Through a round opening in the elbow of a robot arm a fitter can change a motor. This part closes it.
- Opening: 175 mm, in an aluminium housing, with a flat face 220 mm across round it.
- An O-ring of 2 mm cord lies in that face, in a groove from 179 to 185 mm across and 1.55 mm deep.
- Six M5 threads on a 196 mm circle, right through the housing's 9 mm wall.
- The motor ends 58 mm inside the face.
- IP67, so 1 m of water at most. The arm is hosed down.
- The elbow rides at the end of a moving arm, so every gram counts.
- One per robot, 1,500 a year.

Water 1 m deep presses with 0.01 MPa. A 3 mm aluminium disc, held at the screw circle, bows by about 0.35 mm in the middle, far from the motor. So a flat sheet is enough, without ribs or a rim.

It weighs 0.28 kg; steel of the same thickness would weigh 0.83 kg. Aluminium also avoids a galvanic pair with the housing on a wet joint.

The disc is cut by laser, tumbled and painted. At 212 mm it leaves 8 mm outside the screw circle and stays within the machined face. Six holes of 5.5 mm pass the M5 screws, all outside the O-ring. Water can reach their threads there and follow them through the wall, so the screws must go in with threadlocker all round the thread, which seals them.

The part in FreeCAD (millimetres):

```python
"""Side cover."""

import math

import FreeCAD as App
import Part
from FreeCAD import Vector


def polar(radius, angle, about=(0, 0)):
    return about[0] + radius * math.cos(math.radians(angle)), about[1] + radius * math.sin(math.radians(angle))


def circle_of(count, diameter, start=0, about=(0, 0)):
    return [polar(diameter / 2, start + 360 * k / count, about) for k in range(count)]


CLEAR = {3: 3.4, 4: 4.5, 5: 5.5, 6: 6.6, 8: 9, 10: 11, 12: 13.5}
STRIP = 3
SIDE_COVER_D = 212
SIDE_COVER_SCREWS = circle_of(6, 196)


def holes(spots, diameter, start, end):
    return [Part.makeCylinder(diameter / 2, end - start, Vector(x, y, start)) for x, y in spots]


def flat(diameter, thickness, *drillings):
    """A flat piece with holes, each set given as (spots, diameter)."""
    part = Part.makeCylinder(diameter / 2, thickness)
    for spots, hole_diameter in drillings:
        part = part.cut(holes(spots, hole_diameter, 0, thickness))
    return part


result = flat(SIDE_COVER_D, STRIP, (SIDE_COVER_SCREWS, CLEAR[5]))
Part.show(result)
```
